Datum: midpoint between the plate's two screws, on its underside; x outward, y along the wires, z up; mm.

- Joins two wires, a winding lead and a shorting contact in a current transformer's terminal. Carries 1.2 A.
- M5 screws at y = ±6, heads Ø9.5 on top. Nuts below squeeze a 3.2 ferrule lying beside the thread, with up to 1.5 kN.
- Housing slot: x = −9 to 7.45, y = ±12.1, z = −0.1 to 1.35. Inward of x = −6.2 the space is open above the underside.
- A contact leaf turns about x = −18.8, y = 0. Its dimple, Ø1.2, runs at radius 10 and z = 1.2, from (−18.8, −10) to (−8.8, 0). It should land by about 22° and stay on to 90°. An insulating track fills the first 3.45 from the axis.
- The lead, 0.67 wire, comes from below. Room for its joint: x = −11.6 to −9, on the +y side.
- 40,000 a year.

One piece can do all three jobs, so I stamp the terminal from 1.2 mm brass and nickel plate it. Brass conducts, solders and bends well.

The body is 24 × 14.4 mm with two 5.3 mm holes. A ferrule beside the thread has its centre 2.5 + 1.6 = 4.1 mm from the screw's axis. That is still under the head, whose radius is 4.75 mm, so the clamp squeezes the plate without bending it much.

Inward, the −y side grows into a tongue that ends at x = −15.1, 0.25 mm short of the track. The dimple's centre crosses that edge at about 22°. The tongue's edge then slopes back to x = −10.3, which keeps brass under the dimple to the end of the quarter turn.

On the other side, which the leaf never sweeps, a 5 mm wide tag bends down 90° round a 1.2 mm inside radius. Its 1.4 mm hole takes the wire, well below the plate and clear for soldering.

The model, in build123d:

```python
"""Terminal plate."""

from build123d import *

TERMINAL_X = 18.8  # from the contact leaf's axis to the screws
PLATE_T = 1.2
PLATE_L = 24
PLATE_W = 14.4
PLATE_R = 0.8
CONTACT_X, CONTACT_START, CONTACT_END, CONTACT_CLEAR = 3.7, 8.5, 2.5, 8.5  # the leaf's dimple reaches the tongue at about 22 degrees
TAG_X, TAG_Y, TAG_W, TAG_L, TAG_R, TAG_HOLE = 9, 7.5, 5, 6, 1.2, 1.4
SCREW_HOLE = 5.3
SCREW_Y = 6
DOWNWARD = (Align.CENTER, Align.MAX)


def rounded(corners):
    """A flat face through corners (x, y, radius)."""
    with BuildSketch() as flat:
        Polygon(*[corner[:2] for corner in corners], align=None)
        for x, y, radius in corners:
            if radius:
                fillet(flat.vertices().sort_by_distance((x, y))[0], radius)
    return flat.sketch


def plate_outline(tag):
    """Corners of the terminal plate in the flat, with the solder tag reaching to x = -tag."""
    x, y, r = PLATE_W / 2, PLATE_L / 2, PLATE_R
    tip, clear = CONTACT_X - TERMINAL_X, CONTACT_CLEAR - TERMINAL_X
    near, far, tag_r = TAG_Y - TAG_W / 2, TAG_Y + TAG_W / 2, r if tag > TAG_X else 0
    return [(x, -y, r), (x, y, r), (-x, y, r), (-x, far, r), (-tag, far, tag_r), (-tag, near, tag_r), (-x, near, r),
            (-x, CONTACT_END, r), (clear, CONTACT_END, r), (clear, -CONTACT_END, r), (tip, -CONTACT_START, r), (tip, -y, r)]


# Takes two screws; the contact leaf wipes onto its tongue as it turns
with BuildPart() as plate:
    with BuildSketch():
        add(rounded(plate_outline(TAG_X)))
        with GridLocations(0, 2 * SCREW_Y, 1, 2):
            Circle(SCREW_HOLE / 2, mode=Mode.SUBTRACT)
    extrude(amount=PLATE_T)
    root = plate.faces().filter_by(Axis.X).sort_by_distance((-TAG_X, TAG_Y, PLATE_T / 2))[0]
    revolve(root, Axis((-TAG_X, 0, -TAG_R), (0, -1, 0)), 90)
    with BuildSketch(Plane.YZ.offset(-TAG_X - TAG_R)) as tag:
        with Locations((TAG_Y, -TAG_R)):
            Rectangle(TAG_W, TAG_L, align=DOWNWARD)
        fillet(tag.vertices().group_by(Axis.Y)[0], PLATE_R)
        with Locations((TAG_Y, TAG_W / 2 - TAG_R - TAG_L)):
            Circle(TAG_HOLE / 2, mode=Mode.SUBTRACT)
    extrude(amount=-PLATE_T)

result = plate.part
```
